On the left of a drone's nose, this arm carries one end of the tilting camera and joins it to the servo's box and the frame. Measured from the tilt axis and the craft's middle plane, the camera's flank is at 8.3 mm, with a hollow 3.6 trunnion out to 10.1 that passes a 0.6 lead, which then runs aft; a coiled spring of 3.4 radius round it rests its 9 mm leg upward on this part, with up to 3 N mm. The box's face is at 9.1, with a mouth from 10.45 to 26.75 aft and 4.25 up and down, and a 1.4 screw 29 aft and 3.3 down; the frame's boss faces down 0.3 above the axis, 35.2 aft and 10.2 out, and its hood leaves 12.25 to the side and 5.2 above the axis behind the nose. We need 200,000 a year.

The trunnion turns in this part without a separate bush, so I choose nylon, which runs well dry, and injection mould it along the tilt axis.

The arm is a shallow shell with 1 mm walls, 10.4 mm high, its outer face at 12.2 to pass the hood. Round the axis it swells into a cheek of 6.7 mm radius that stands out to 14.2, ahead of the hood. That gives depth for a 3.8 mm seat, 0.2 wider than the trunnion. A slot in the seat's aft side lets the lead out into the hollow arm, and the spring's leg bears under the arm's top wall.

Four small dowels with a lead-in fit the corners of the box's mouth with 0.02 mm of play. They set the arm's position, so a single screw is enough. The ear for the frame is 1.5 mm thick, and its screw slot is open toward the middle, which spares the tool a slide.

The model, in build123d:

```python
"""Left cheek. The origin is on the tilt axis, in the craft's middle plane; z points outward, x aft and y up."""

import math
from build123d import *

WALL, DRAFT = 1.0, 1.0
SIDES = (-1, 1)
CLEAR = 1.6
BOSS = 3.2
POST_FOOT = 17.6
EARS, EAR_T = [(s * 10.2, -20.4) for s in SIDES], 1.5
TILT_Y, TILT_Z = -55.6, 17.3
CAM_W = 8.3
TRUNNION_D = 3.6
JOURNAL_D = 2.5
CHEEK_R, CHEEK_FLAT_R, CHEEK_IN, CHEEK_OUT, CHEEK_CAP = 6.7, 4, 8.6, 14.2, 0.35
ARM_IN, ARM_OUT, ARM_H = 9.1, 12.2, 5.2
MODULE, WHEEL_TEETH, PINION_TEETH, GEAR_W, GEAR_IN, IDLER_PIN = 0.4, 22, 17, 1.7, 9.25, 2
PINION_W, IDLER_SHOULDER_R = 1.4, 1.4  # for the gears on the right cheek; they don't shape this one
IDLER_Y = MODULE * (WHEEL_TEETH + PINION_TEETH) / 2
SERVO_Y = IDLER_Y + MODULE * PINION_TEETH
SERVO_L = 16
SERVO_NOSE = 4
SERVO_TOP = 8.2
BOX_FRONT, BOX_BACK = SERVO_Y - SERVO_NOSE - 1.1, SERVO_Y - SERVO_NOSE + SERVO_L + 1.1
BOX_SCREW = (BOX_BACK + 1.3, -3.3)
BOX_MOUTH, DOWEL = ((BOX_FRONT + 0.95, BOX_BACK - 0.95), 4.25), 1.2  # both mouths of the servo box: ends, half height; a cheek has a dowel in each corner
STANDING = (Align.CENTER, Align.CENTER, Align.MIN)


def tan(degrees):
    return math.tan(math.radians(degrees))


def outline(points, plane, r=0):
    with BuildSketch(plane) as sketch:
        Polygon(*points, align=None)
        if r:
            fillet(sketch.vertices(), r)
    return sketch.sketch.face()


def prism(points, start, end, plane=Plane.XY, draft=DRAFT, r=0):
    """An outline drawn from start to end along the plane's normal; it narrows by the draft, or widens if that is negative."""
    foot = Plane(plane.offset(start).origin, z_dir=plane.z_dir * math.copysign(1, end - start))
    with BuildPart() as p:
        extrude(outline(points, plane.offset(start), r), abs(end - start), dir=foot.z_dir)
    solid = p.part.solid()
    return solid.draft([f for f in solid.faces() if abs(f.normal_at().dot(foot.z_dir)) < 0.5], foot, draft) if draft else solid


def block(u, v, start, end, plane=Plane.XY, draft=DRAFT, r=0):
    (u0, u1), (v0, v1) = sorted(u), sorted(v)
    return prism([(u0, v0), (u1, v0), (u1, v1), (u0, v1)], start, end, plane, draft, r)


def peg(at, d, start, end, plane=Plane.XY, draft=DRAFT):
    """A round boss or core pin, d across at its start."""
    foot = Plane(plane.from_local_coords((*at, start)), z_dir=plane.z_dir * math.copysign(1, end - start))
    length = abs(end - start)
    with BuildPart(foot) as p:
        if draft:
            Cone(d / 2, d / 2 - length * tan(draft), length, align=STANDING)
        else:
            Cylinder(d / 2, length, align=STANDING)
    return p.part


def turned(points):
    """A profile of radii and heights, revolved about z."""
    with BuildPart() as p:
        revolve(outline(points, Plane.XZ), Axis.Z)
    return p.part


def span(half):
    return -half, half


def around(centre, size):
    return centre - size / 2, centre + size / 2


def cheek_dome(inset=0.0):
    """About the z axis, which points outward."""
    r, top = CHEEK_R - inset, CHEEK_OUT - CHEEK_CAP - 0.7 * inset
    with BuildPart() as p:
        with BuildSketch(Plane.XZ) as profile:
            Polygon((0, CHEEK_IN - inset), (r, CHEEK_IN - inset), (r - 0.15, top - 1.8 + 0.1 * inset), (CHEEK_FLAT_R + 0.2 - 0.4 * inset, top), (0, top), align=None)
            fillet(profile.vertices().sort_by(Axis.Y)[2], 2.6 - inset)
        revolve(axis=Axis.Z)
        if not inset:
            add(peg((0, 0), 2 * CHEEK_FLAT_R - 0.1, top - 0.1, CHEEK_OUT, draft=25))
    return p.part


def arm(inset=0.0):
    """The arm's plate, in the frame of cheek_dome: x points aft, y up."""
    h, back = ARM_H - inset, BOX_BACK + 3
    points = [(0, 0.7 - h), (IDLER_Y - 1, -h), (back, -h), (back, h), (IDLER_Y - 1, h), (0, h - 0.7)]
    bevel = ARM_OUT - 0.7 - 0.6 * inset
    with BuildPart() as p:
        add(prism(points, ARM_IN - inset, bevel, draft=0))
        add(prism(points, bevel, ARM_OUT - inset, draft=45))
        split(bisect_by=Plane.YZ.offset(BOX_BACK + inset), keep=Keep.BOTTOM)
    return p.part


driven = False

ear_x, ear_y, ear = EARS[1][0], EARS[1][1] - TILT_Y, POST_FOOT - TILT_Z
inner, thrust = ARM_OUT - WALL, GEAR_IN + PINION_W + 0.1
with BuildPart() as p:
    add([arm(), cheek_dome()])
    add([arm(WALL), cheek_dome(WALL)], mode=Mode.SUBTRACT)
    # Tail with the screw for the servo box and the slotted ear for the frame
    add(prism([(BOX_BACK - 1.5, -ARM_H), (BOX_SCREW[0] + 1.7, -ARM_H), (ear_y - 2.2, ear - 2.2), (ear_y - 2.2, ear), (BOX_BACK - 1.5, ear)], inner, ARM_OUT, draft=0))
    add(peg(BOX_SCREW, BOSS + 0.3, ARM_IN, ARM_OUT, draft=0))
    add(block((ear_y - 4.6, ear_y + 2.2), (ear - EAR_T, ear), ARM_OUT, ear_x - 1.6, draft=0.5))
    add(peg(BOX_SCREW, CLEAR, ARM_IN - 1, ARM_OUT + 1, draft=0), mode=Mode.SUBTRACT)
    add(block(around(ear_y, CLEAR), (ear - 2, ear + 1), ear_x - 3, ear_x + CLEAR / 2, draft=0), mode=Mode.SUBTRACT)
    # Four dowels with a lead-in fit the corners of the servo box's mouth
    (front, back), half = BOX_MOUTH
    for along in ((front + 0.02, front + DOWEL), (back - DOWEL, back - 0.02)):
        for s in SIDES:
            corner = along, (s * (half - DOWEL), s * (half - 0.02))
            add(block(*corner, inner + 0.2, SERVO_TOP + 0.35, draft=0, r=0.5))
            add(block(*corner, SERVO_TOP + 0.35, SERVO_TOP + 0.05, draft=35, r=0.5))
    if driven:
        add(peg((0, 0), JOURNAL_D + 2.2, GEAR_IN + GEAR_W + 0.15, CHEEK_OUT - 0.5, draft=-DRAFT))
        add(peg((0, 0), JOURNAL_D + 0.2, GEAR_IN, CHEEK_OUT - WALL, draft=0), mode=Mode.SUBTRACT)
        add(turned([(0, GEAR_IN), (IDLER_PIN / 2 - 0.2, GEAR_IN), (IDLER_PIN / 2, GEAR_IN + 0.2), (IDLER_PIN / 2, thrust), (IDLER_SHOULDER_R, thrust), (IDLER_SHOULDER_R, inner + 0.2), (0, inner + 0.2)]).moved(Pos(IDLER_Y, 0)))
    else:
        add(peg((0, 0), TRUNNION_D + 2.1, CAM_W + 0.15, CHEEK_OUT - 0.5, draft=-0.5))
        add(peg((0, 0), TRUNNION_D + 0.2, CAM_W, CHEEK_OUT - WALL, draft=0.5), mode=Mode.SUBTRACT)
        add(block((0, 4), span(0.65), CAM_W, CHEEK_OUT - 2, draft=0.5), mode=Mode.SUBTRACT)

result = p.part
```
